- A coloured frame round the viewing slot of a robot's scanning lidar, in the front of a round housing; 1,500 a year.
- Housing: 192.5 mm outside radius, 2.5 mm wall. Its opening is 184.2 × 38.2 mm with 13.1 mm corners, and the frame goes in from behind.
- Datum for the view: the lidar's upright axis, 67.5 mm behind the housing's front. The scan plane runs through the middle of the opening.
- The lidar's two lenses are 10 mm across, and their middles stand 7 mm to each side of its axis and turn with it. It must see at least 55° to each side.
- A curved infrared window, 176 × 34 mm, is fixed to the frame's back, at a radius of 188.5 mm.
- Furniture and people knock against the front.

The frame is curved, coloured and gets knocked, so I mould it in blue polycarbonate, which is tough and needs no paint.

Its face is 183.6 × 38 mm and flush with the housing, with 0.1 mm of gap above and below and 0.3 mm at each end. The ends need more because mouldings scatter by about 0.1% of their length: frame and opening can each be 0.18 mm off, together 0.36 mm. Two end gaps of 0.1 mm would add up to only 0.2 mm, and some frames wouldn't go in; these add up to 0.6 mm. Behind it a flange, 190 mm long and 1.5 mm thick, reaches 3 mm further out above and below and 3.2 mm at the ends. It stops the frame from coming out forwards, gives a face for adhesive and ends at the 188.5 mm radius where the window lies.

The slot is 172 × 22 mm. Its ends are 86 mm to the side and about 45.1 mm ahead of the lidar's axis, so a line from the axis reaches atan(86 / 45.1) = 62.3° to each side. The lenses see less: the outer edge of one stands 7 + 5 = 12 mm beside the axis, and the slot's end is 97 mm from it, which takes off asin(12 / 97) = 7.1°. Both lenses are clear to 55.2°, just over the 55° needed. A 166 mm slot would still reach 61° from the axis, but clear both lenses only to about 53.5°. Behind the longer slot a 176 mm window would overlap the ends by only 2 mm, so I ask its designer to lengthen it to 182 mm. The height leaves 6 mm above and below the 10 mm lenses.

Toward the front the slot flares by 2.7 mm all round. A ray at 62° moves about that far sideways while it crosses the wall, so straight ends would clip it. The flare leaves about 3 mm of face at each end, with the flange behind it. The 182 mm window overlaps the slot by 5 mm at the ends and 6 mm above and below, enough to bond it.

CAD program (build123d, mm):

```python
"""Bezel. A frame whose opening flares toward the front.

The drum is the round housing. The origin lies on its axis, level with the middle of the slot and 125 mm behind the lidar's axis; the front is -y, and z points up.
"""

from build123d import *

WALL = 2.5
DRUM_R = 192.5
INNER_R = DRUM_R - WALL
BEZEL_W = 183.6  # leaves 0.3 at each end of the opening, for the scatter of shrinkage
FLANGE_W = 190
BEZEL_H = 38
BEZEL_R = 13
SLOT_W, SLOT_H, SLOT_R = 172, 22, 3  # clears both of the lidar's lenses to 55 degrees on each side
KNOB_TOP = 340
Y = Vector(0, 1, 0)
CUT, COMMON = Mode.SUBTRACT, Mode.INTERSECT


def rounded(width, height, radius, centre=(0, 0)):
    with BuildSketch() as sketch:
        with Locations(centre):
            RectangleRounded(width, height, radius)
    return sketch.sketch


def curved(shape, r0, r1):
    """The part of the drum's front between two radii that lies behind a sketch (x, z)."""
    with BuildPart() as patch:
        with BuildSketch(Plane.XY.rotated((0, 0, 90))):
            Circle(r1)
            Circle(r0, mode=CUT)
        extrude(amount=KNOB_TOP, both=True)
        extrude(Plane.XZ * shape, r1 + 1, dir=-Y, mode=COMMON)
    return patch.part


def trimmed(part, *rims):
    """The larger part of a patch, cut by the ruled face between two rims: each a sketch (x, z) and the drum's radius there."""
    wires = [sorted(curved(shape, r - 1, r).faces().sort_by(SortBy.AREA)[-2:], key=lambda f: f.bounding_box().min.Y)[0].outer_wire() for shape, r in rims]
    return max(part.solid().split(Shell.make_loft(wires, ruled=True), Keep.ALL), key=lambda s: s.volume)


flare = [(rounded(SLOT_W + 2 * more, SLOT_H + 2 * more, SLOT_R + more), r) for more, r in ((-0.3, INNER_R + 0.4), (3, DRUM_R + 0.2))]
with BuildPart() as bezel:
    add(curved(rounded(BEZEL_W, BEZEL_H, BEZEL_R), INNER_R, DRUM_R))
    add(curved(rounded(FLANGE_W, BEZEL_H + 6, BEZEL_R + 3), INNER_R - 1.5, INNER_R))
    extrude(Plane.XZ * rounded(SLOT_W, SLOT_H, SLOT_R), DRUM_R + 1, mode=CUT)
    add(trimmed(bezel.part, *flare), mode=Mode.REPLACE)

result = bezel.part
```
